Two of these stand under the long edges of a small drill press's table and carry it on the bench. Measured from mid-length and from the bench, the underside of the 150 mm long table is at 17 mm, with slots 10 x 3 mm at 58 mm either side. The end skirts meet this piece at right angles, 70.5 mm either side, each with a tab 8.2 mm high and 3 mm thick centred 8.5 mm up. A hand on the feed can press down with 12 N anywhere along the top. School benches are rarely flat. The yearly need is 10,000.

A flat strip with slots and tabs suits laser-cut 3 mm plywood. It is 150 mm long, like the table, and 17 mm high.

Two tabs 10.2 mm wide press into the table's 10 mm slots. L-shaped slits free a 2.2 mm finger at each end of a tab, so the 0.2 mm of squeeze bends a finger and does not crush the wood. Slots 8 x 3 mm take the end skirts' tabs.

For benches that are not flat, I cut away the lower edge 4.5 mm high over 129 mm. That leaves a 10.5 mm foot at each end. The remaining 12.5 mm is enough: 12 N at the middle of a 140 mm span gives 420 N mm, or about 5 MPa.

The part in build123d (millimetres):

```python
"""Long skirt."""

from build123d import *

PLY = 3  # sanded laser ply; each batch is measured, and the slots are cut to its thickness
TAB_S = 8
TAB_M = 10
TAB_GRIP = 0.2  # a tab is so much longer than its slot
TAB_LEAD = 0.3
FINGER = 2.2  # width of the spring finger at each end of a tab
SLIT, SLIT_ROOT, SLIT_FOOT = 0.2, 2, 2.5
TABLE_L = 150
TABLE_TOP = 20
SKIRT_H = TABLE_TOP - PLY
END_X = 4.5  # middle of the end skirts, from the table's ends
SKIRT_TAB_X = 17
FOOT, ARCH_H, ARCH_R = 10.5, 4.5, 4
BOTH = (-1, 1)


def tab(width):
    """A tab that stands on y = 0, with a lead-in at both corners."""
    with BuildSketch() as sketch:
        Rectangle(width + TAB_GRIP, PLY, align=(Align.CENTER, Align.MIN))
        chamfer(sketch.vertices().group_by(Axis.Y)[-1], TAB_LEAD)
    return sketch.sketch


def slits(width):
    """Two L-shaped cuts that make spring fingers of a tab's ends."""
    with BuildSketch() as sketch:
        with Locations((width / 2 - FINGER - SLIT / 2, -SLIT_ROOT - SLIT / 2)):
            Rectangle(SLIT, SLIT_ROOT + PLY + SLIT, align=Align.MIN)
            Rectangle(SLIT_FOOT, SLIT, align=Align.MIN)
        mirror(about=Plane.YZ)
    return sketch.sketch


tabs = [(s * (TABLE_L / 2 - SKIRT_TAB_X), SKIRT_H) for s in BOTH]
with BuildPart() as skirt:
    with BuildSketch():
        Rectangle(TABLE_L, SKIRT_H, align=(Align.CENTER, Align.MIN))
        RectangleRounded(TABLE_L - 2 * FOOT, 2 * ARCH_H, ARCH_R, mode=Mode.SUBTRACT)
        with Locations(*[(s * (TABLE_L / 2 - END_X), SKIRT_H / 2) for s in BOTH]):
            Rectangle(PLY, TAB_S, mode=Mode.SUBTRACT)
        with Locations(*tabs):
            add(tab(TAB_M))
            add(slits(TAB_M), mode=Mode.SUBTRACT)
    extrude(amount=PLY)

result = skirt.part
```
